The patient holds an emergency stop button in the free hand, in a small plastic grip. The grip's lower end is open and needs closing, and the cord to the machine leaves there.

Taking the middle of that opening as datum, the grip is 38 x 30 mm outside with 10 mm corners and a 2 mm wall. Inside, two round bosses of 7 mm stand on the long axis, 14.5 mm either side of the middle, flush with the rim. Each has a pilot for a 2.9 mm thread-forming screw.

The cord is 3.8 mm thick and is held by a bought strain relief bushing in the middle. That bushing snaps into an 8 mm hole with flats 7.3 mm apart, in a panel 1.6 mm thick, and needs free room behind it. Expect tugs and twists on the cord, and drops on the floor. We build 20 grips a year.

The bushing wants a 1.6 mm panel, but a lid that thin would flex under its screws. So the plate is 3 mm thick, and only an 18 mm round recess in the middle is thinned to 1.6. The recess also gives the bushing's catches room to spread, and still clears both screw bosses. The flats of the hole keep the bushing from turning when the cord twists.

The outline repeats the grip's, with a broken outer edge for the hand. A spigot, 2 mm deep, enters the grip with 0.2 mm of play a side and is cut away round the bosses. It is there to locate the cap and take sideways knocks, so that the two screws only hold it on. That is why their holes are 3.6 mm: a 2.9 mm screw has 0.35 mm a side there, so the spigot crosses its 0.2 mm and touches first. A closer hole of 3.2 mm would leave the screw only 0.15 mm a side, and a knock would load the screws before the spigot.

I print it in PETG with the outer face on the bed: the visible side comes out flat, and spigot and recess build upward without support.

The model, in CadQuery:

```python
"""Stop cap. It closes the grip; its outer face is z = 0."""

import math

import cadquery as cq

EDGE = 0.6  # broken outer edge
PUSH_PLAY = 0.2
SCREW_HOLE = 3.6  # leaves a 2.9 screw more play than the spigot has
CASE_W = 38
CASE_H = 30
CASE_R = 10
CASE_WALL = 2
CAP_T, CAP_SPIGOT, CAP_SCREW_PITCH, CAP_BOSS_D = 3, 2, 29, 7
BUSH_HOLE, BUSH_FLATS, BUSH_PANEL = 8, 7.3, 1.6  # strain relief bushing
BUSH_HEAD = 11
CAP_SCREWS = [(side * CAP_SCREW_PITCH / 2, 0) for side in (-1, 1)]


def bush_hole():
    """The hole with two flats that a strain relief bushing snaps into."""
    r, y = BUSH_HOLE / 2, BUSH_FLATS / 2
    x = math.sqrt(r**2 - y**2)
    return (
        cq.Workplane("XY")
        .moveTo(-x, -y)
        .lineTo(x, -y)
        .threePointArc((r, 0), (x, y))
        .lineTo(-x, y)
        .threePointArc((-r, 0), (-x, -y))
        .close()
        .extrude(-BUSH_PANEL)
    )


outlet, inset = bush_hole(), CASE_WALL + PUSH_PLAY

spigot = (
    cq.Workplane("XY", origin=(0, 0, -CAP_T))
    .rect(CASE_W - 2 * inset, CASE_H - 2 * inset)
    .extrude(-CAP_SPIGOT)
    .edges("|Z")
    .fillet(CASE_R - inset)
    .pushPoints(CAP_SCREWS)
    .circle(CAP_BOSS_D / 2 + PUSH_PLAY)
    .cutBlind(-CAP_SPIGOT)
)

bush_room = (
    cq.Workplane("XY", origin=(0, 0, -BUSH_PANEL))
    .circle(BUSH_HEAD - 2)
    .extrude(-(CAP_T + CAP_SPIGOT))
)

cap = (
    cq.Workplane("XY")
    .rect(CASE_W, CASE_H)
    .extrude(-CAP_T)
    .edges("|Z")
    .fillet(CASE_R)
    .faces(">Z")
    .edges()
    .chamfer(EDGE)
    .union(spigot)
    .cut(bush_room)
    .cut(outlet)
)

result = cap.cut(
    cq.Workplane("XY").pushPoints(CAP_SCREWS).circle(SCREW_HOLE / 2).extrude(-CAP_T)
)
```
